Dust and swarf fall onto an actuator's screw from above; a fixed cover must keep them off. It rests on the housings at both ends, whose tops are level within 0.2 mm. Take these tops as height zero and the rail's far end as zero along the axis.

The far housing reaches from -11 to 0 mm, the drive housing from 150 to 167.8 mm. Behind that lies the coupling's bay, which stays open for a hex key. Both have M3 threads, 6.5 mm deep, at ±12.5 mm from the centre plane, 5.5 mm before the rail's far end and 159 mm after it.

A table moves round the cover: its floor passes 1.5 mm below zero and its sides at ±32 mm. The customer's plate passes 4 mm above zero. The unit weighs little, and so should this piece. We build 4,000 a year.

The shape is the same from end to end, so it is extruded in 6063, sawn, drilled in a jig and anodised.

It is 179 mm long: flush with the far housing, and within 0.2 mm of the drive housing's edge at the coupling's bay. At 62 mm wide it leaves 1 mm to the table on each side.

Height is what is scarce. The cover is 2.5 mm thick, and with flat screw heads 1 mm high it stays 0.5 mm under the customer's plate. Most of it is only a 1.3 mm web. Two pads, 8.5 mm wide, keep the full thickness under the screws, and a bead 4.5 mm wide runs along each edge. Pads and beads rest on the housings and stiffen the free span of 150 mm between them. Nothing hangs below zero, so the table's floor keeps its 1.5 mm. The top has 13 shallow grooves, 0.3 mm deep.

CAD program (CadQuery, mm):

```python
"""Cover."""

import cadquery as cq

METRIC = {2: (0.4, 1.6, 2.4), 2.5: (0.45, 2.05, 2.9), 3: (0.5, 2.5, 3.4), 4: (0.7, 3.3, 4.5), 5: (0.8, 4.2, 5.5)}
RAIL_L = 150
END_L = 11
COVER_W, COVER_T, COVER_WEB, COVER_R = 62, 2.5, 1.3, 0.5
COVER_FROM, COVER_TO = -END_L, RAIL_L + 18
HEM_W, PAD_W = 4.5, 8.5
FLUTES, FLUTE_PITCH, FLUTE_W, FLUTE_H = 13, 3.1, 1.2, 0.3
COVER_SCREW_XS, COVER_SCREW_Y = (-END_L / 2, RAIL_L + 9), 12.5
COVER_M = 3


def cover_section():
    """Corners of the cover's extruded section, as (y, z)."""
    edge, web = COVER_W / 2, COVER_T - COVER_WEB
    pad_in, pad_out = COVER_SCREW_Y - PAD_W / 2, COVER_SCREW_Y + PAD_W / 2
    half = [(pad_in, web), (pad_in, 0), (pad_out, 0), (pad_out, web), (edge - HEM_W, web), (edge - HEM_W, 0), (edge, 0), (edge, COVER_T - COVER_R), (edge - COVER_R, COVER_T)]
    middles = [((FLUTES - 1) / 2 - k) * FLUTE_PITCH for k in range(FLUTES)]
    flutes = [corner for y in middles for corner in ((y + FLUTE_W / 2, COVER_T), (y, COVER_T - FLUTE_H), (y - FLUTE_W / 2, COVER_T))]
    return half + flutes + [(-y, z) for y, z in half[::-1]]


cover = (
    cq.Workplane("YZ", origin=(COVER_FROM, 0, 0))
    .polyline(cover_section())
    .close()
    .extrude(COVER_TO - COVER_FROM)
    .copyWorkplane(cq.Workplane("XY", origin=(0, 0, COVER_T)))
    .pushPoints([(x, y) for x in COVER_SCREW_XS for y in (COVER_SCREW_Y, -COVER_SCREW_Y)])
    .hole(METRIC[COVER_M][2])
)

result = cover
```
